At the tail of a drone, a T-shaped receiver antenna must be held level, across the direction of flight. Datum: the lower body plate's top face, midway between two 5 mm round posts at x = ±10; y points aft.

The antenna's body is 4 mm thick and 32 mm long, with thin wires beyond it to 136 mm overall. A stem, 3.4 mm thick and 8 mm long, leaves its middle towards the nose, followed by a 1.2 mm cable. The body plates end at y = 5; keep the antenna at least 10 mm behind them.

Your part slides over the posts before the upper plate goes on. Another holder sits on it from z = 7 upward. The antenna weighs 3 g, and a hard landing gives 4 g. It should go in and out by hand, yet not slide sideways. We make 200 aircraft a year.

Loads are tiny here; what counts is a springy clip and a shape that needs no tool. PA12 printed from powder gives both at 200 a year.

Two sleeves, 8.4 mm outside and 5.3 mm inside, slide over the posts, joined by a 4 mm bar. The whole part is 7 mm high, to meet the holder above. Two prongs, 4 mm wide and 25 mm long, reach aft at x = ±13, where they catch the antenna's body near both ends.

Each prong has a 4.2 mm seat at y = 21, so the antenna lies 14 mm behind the plates. The mouth is 3.2 mm, so the 4 mm body snaps through; it flares outward to guide it. A slit 1.5 mm wide runs forward from the seat and lets the two lips spread.

Between the prongs a 7 mm block has a 4 mm hole for stem and cable. The stem enters it by 4 mm, which stops the antenna sliding sideways.

CAD program (CadQuery, mm):

```python
"""Lower antenna holder."""

import cadquery as cq

REAR_COLUMN = (10, 136)
MOUNT_D = 8.4
MOUNT_BORE = 5.3
LOW_MOUNT_H, PRONG_X, PRONG_W, PRONG_L, LEVEL_ANTENNA_Y = 7, 13, 4, 25, 21
PRONG_MOUTH, PRONG_SLIT = 3.2, (7, 1.5)
CLIP_BORE = 4.2
STEM_ROOM, STEM_SEAT_W, STEM_SEAT_L = 4, 7, 17  # the antenna's stem keeps it from sliding through its clips


def column_sleeves():
    return (
        cq.Workplane("XY")
        .rarray(2 * REAR_COLUMN[0], 1, 2, 1)
        .circle(MOUNT_D / 2)
        .extrude(LOW_MOUNT_H)
        .union(cq.Workplane("XY").center(0, 2).rect(2 * REAR_COLUMN[0], 4).extrude(LOW_MOUNT_H))
    )


prongs = (
    cq.Workplane("XY")
    .center(0, PRONG_L / 2)
    .rarray(2 * PRONG_X, 1, 2, 1)
    .rect(PRONG_W, PRONG_L)
    .extrude(LOW_MOUNT_H)
    .edges("|Z")
    .fillet(0.8)
)

bores = (
    cq.Workplane("XY")
    .rarray(2 * REAR_COLUMN[0], 1, 2, 1)
    .circle(MOUNT_BORE / 2)
    .extrude(LOW_MOUNT_H)
)

clip = (
    cq.Workplane("YZ", origin=(0, LEVEL_ANTENNA_Y, LOW_MOUNT_H / 2))
    .circle(CLIP_BORE / 2)
    .extrude(PRONG_L, both=True)
    .moveTo(PRONG_L / 2, 0)
    .rect(PRONG_L, PRONG_MOUTH)
    .extrude(PRONG_L, both=True)
    .moveTo(-PRONG_SLIT[0] / 2, 0)
    .rect(*PRONG_SLIT)
    .extrude(PRONG_L, both=True)
    .polyline([(2, -PRONG_MOUTH / 2), (4.5, -2.5), (4.5, 2.5), (2, PRONG_MOUTH / 2)])
    .close()
    .extrude(PRONG_L, both=True)
)

stem_seat = cq.Workplane("XY").box(STEM_SEAT_W, STEM_SEAT_L, LOW_MOUNT_H, centered=(True, False, False))
stem_room = (
    cq.Workplane("XZ", origin=(0, STEM_SEAT_L, LOW_MOUNT_H / 2))
    .circle(STEM_ROOM / 2)
    .extrude(STEM_SEAT_L)
)

result = column_sleeves().union(prongs).cut(bores).cut(clip).union(stem_seat).cut(stem_room)
```
